Cameras and parcels of up to 10 kg hang under a drone from this part, which itself hangs on four rubber-mounted M4 posts on 158 × 72 mm. Measured from the posts' middle, payload frames bring four M5 shoulder studs (6 mm shoulder, 10 mm head) on 112 × 36 mm, which go on without tools and come to rest with their pattern centred 9 mm toward the nose, while older frames are bolted to four M4 threads on 75 × 75 mm. A latch housing on top is held by two M3 screws at 56 mm left and 40.5 mm forward, and at 22.8 mm left and 35.1 mm forward, the latch must leave the underside flat for the payload, landings reach 3 g, and 60 are needed a year.

Everything the plate does lies in one plane, so it is laser-cut from 3 mm 6061, 176 × 92 mm.

Four keyholes let the studs in through 11 mm holes, and the frame then slides 18 mm toward the nose in slots 6.2 mm wide. Four 5.4 mm holes take pressed-in M4 nuts for the bolted frames. The latch's screws are countersunk from below, so that their heads stay out of the payload's way.

A window of 84 × 50 mm and a notch in each end save weight. They leave a strip 26 mm wide on each side. At 3 g each stud pulls with about 75 N, which bends the strip with 1.2 N·m at the front keyhole's entry. There 15 × 3 mm of metal is left, so the stress is 1,200 / 22.5 = 53 MPa. The tightest place is in front of the left front slot, where one of the latch's countersinks leaves 9.1 × 3 mm up to the edge. The front post takes 94 N, 23 mm outside the stud, and bends it with 2.2 N·m, so the stress is up to 2,160 / 13.7 = 158 MPa. A bolted frame bends the plate more, but where it is wider: its threads lie 41.5 mm inside the posts, so 75 N on each bends the 21 mm wide bar in front of the window with 3.1 N·m. At the latch's other countersink at least 14.2 × 3 mm is left, so the stress is up to 3,110 / 21.3 = 146 MPa. Both are still well below the 240 MPa at which 6061-T6 yields.

The model, in OpenSCAD:

```openscad
// Payload plate. The posts' middle is at x = 0, y = 38; the nose points to -y, left is +x, and the underside is z = 0.

$fn = 96;
eps = 0.01;

CLEAR_3 = 3.4;
CLEAR_4 = 4.5;
COUNTERSINK = 6.8;
CLINCH_4 = 5.4;  // hole for self-clinching nuts and standoffs
PAYLOAD_PLATE = [176, 92, 3];
PAYLOAD_Y = 38;
PAYLOAD_HOLES = 75;
ISOLATOR_SPAN = [158, 72];
ISOLATOR_D = 18;
PAYLOAD_WINDOW = [84, 50, 12];
KEYHOLES = [112, 36];
KEYHOLE_D = 11;
KEYHOLE_W = 6.2;
KEYHOLE_L = 18;
PAYLOAD_NOTCH = [40, 48, 8];  // lightening between the isolators
HOOK_ARM = 13.5;
HOOK_SWING = 23;
SPRING_R = 25;
SPRING_AT = 116;
SPRING_L = 23;

function polar(r, a) = r * [cos(a), sin(a)];

function grid(width, length, y = 0) =
    [for (i = [-1, 1], j = [-1, 1]) [i * width / 2, y + j * length / 2]];

ISOLATORS = grid(ISOLATOR_SPAN[0], ISOLATOR_SPAN[1], PAYLOAD_Y);
PAYLOAD_SCREWS = grid(PAYLOAD_HOLES, PAYLOAD_HOLES, PAYLOAD_Y);  // four M4 on 75 x 75
LATCH = [KEYHOLES[0] / 2, PAYLOAD_Y - (KEYHOLES[1] + KEYHOLE_L) / 2 - HOOK_ARM];
SPRING_LINE = SPRING_AT + 90 + HOOK_SWING / 2;  // direction of the spring
LATCH_BOLTS = [[0, 0], polar(SPRING_R, SPRING_AT) + polar(SPRING_L + 5, SPRING_LINE)];
LATCH_SCREWS = [for (p = LATCH_BOLTS) LATCH + p];

module rounded_rectangle(width, length, r) {
    offset(r = r)
        square([width - 2 * r, length - 2 * r], center = true);
}

// keyholes for M5 shoulder studs, ISO 7379, which slide home toward the nose
module keyhole() {
    hull()
        for (y = [-1, 1] * KEYHOLE_L / 2)
            translate([0, y])
                circle(d = KEYHOLE_W);
    translate([0, KEYHOLE_L / 2])
        circle(d = KEYHOLE_D);
}

module plate_profile() {
    difference() {
        translate([0, PAYLOAD_Y])
            rounded_rectangle(PAYLOAD_PLATE[0], PAYLOAD_PLATE[1], ISOLATOR_D / 2);
        translate([0, PAYLOAD_Y])
            rounded_rectangle(PAYLOAD_WINDOW[0], PAYLOAD_WINDOW[1], PAYLOAD_WINDOW[2]);
        for (x = [-1, 1] * PAYLOAD_PLATE[0] / 2)
            translate([x, PAYLOAD_Y])
                rounded_rectangle(PAYLOAD_NOTCH[0], PAYLOAD_NOTCH[1], PAYLOAD_NOTCH[2]);
        for (p = ISOLATORS)
            translate(p)
                circle(d = CLEAR_4);
        for (p = PAYLOAD_SCREWS)
            translate(p)
                circle(d = CLINCH_4);
        for (p = grid(KEYHOLES[0], KEYHOLES[1], PAYLOAD_Y))
            translate(p)
                keyhole();
    }
}

// 90 degree countersink, open at the underside
module countersunk_hole() {
    translate([0, 0, -eps]) {
        cylinder(d = CLEAR_3, h = PAYLOAD_PLATE[2] + 2 * eps);
        cylinder(r1 = COUNTERSINK / 2 + eps, r2 = CLEAR_3 / 2,
                 h = (COUNTERSINK - CLEAR_3) / 2 + eps);
    }
}

module payload_plate() {
    difference() {
        linear_extrude(PAYLOAD_PLATE[2])
            plate_profile();
        for (p = LATCH_SCREWS)
            translate([p[0], p[1], 0])
                countersunk_hole();
    }
}

payload_plate();
```
